The boom is the level member from which a drone's camera gimbal hangs. It links the pan drive, above it, to an upright column behind. Positions are along the boom from the pan axis, positive aft.

- Pan clamps: two, for 20 mm round, 6 mm wide, centred at -29 and 29 mm. The boom must slide 10 mm each way in them to balance the gimbal.
- Column joint: two more such clamps at 48.5 and 75.5 mm, and a level M3 cross bolt at 62 mm that stops sliding and turning there.
- Load: 1.5 kg hangs at the column joint with its centre of mass under the pan axis; allow 3 g, so 44 N on a 62 mm lever.
- Room: a battery saddle stands at 80 mm.
- Environment: outdoors, dry.
- Quantity: 20 a year.

Four round clamps and a sliding fit call for a plain drawn tube. I take 20 mm 6063-T6 with a 0.8 mm wall, sawn, faced and anodised.

Bending hardly troubles it. The worst moment is 44 N x 62 mm = 2.7 N m, and the section has 2,227 mm⁴, so the stress is 12 MPa. The cross bolt's 3.4 mm hole runs level, at mid-height, where bending stress is lowest.

The tube is 142.5 mm long and weighs about 19 g. Its rear end is flush with the last clamp at 78.5 mm, 1.5 mm short of the saddle. Its front end is at -64 mm, 32 mm ahead of the front clamp, which is more than the 10 mm slide needs.

Both ends have their edges broken by 0.2 mm.

The part in CadQuery (millimetres):

```python
"""Boom. z = 0 is its front end, 64 mm ahead of the pan axis; z runs aft, and x is level."""

import cadquery as cq

TUBE_WALL, TUBE_EDGE = 0.8, 0.2
M3_CLEAR = 3.4
BIG_BORE = 20
CLAMP_T = 6
BOOM_FRONT = -64
COLUMN_Y = 62
BOOM_CLAMP_Y = 13.5
BOOM_L = COLUMN_Y + BOOM_CLAMP_Y + CLAMP_T / 2 - BOOM_FRONT


def tube(diameter, bore, length):
    return cq.Workplane("XY").circle(diameter / 2).circle(bore / 2).extrude(length)


def gimbal_tube(diameter, length):
    """Open at both ends, with the edges broken."""
    return (
        tube(diameter, diameter - 2 * TUBE_WALL, length)
        .edges("%CIRCLE")
        .chamfer(TUBE_EDGE)
    )


bolt_at = COLUMN_Y - BOOM_FRONT

bolt_hole = (
    cq.Workplane("YZ", origin=(0, 0, bolt_at))
    .circle(M3_CLEAR / 2)
    .extrude(BIG_BORE, both=True)
)

result = gimbal_tube(BIG_BORE, BOOM_L).cut(bolt_hole)
```
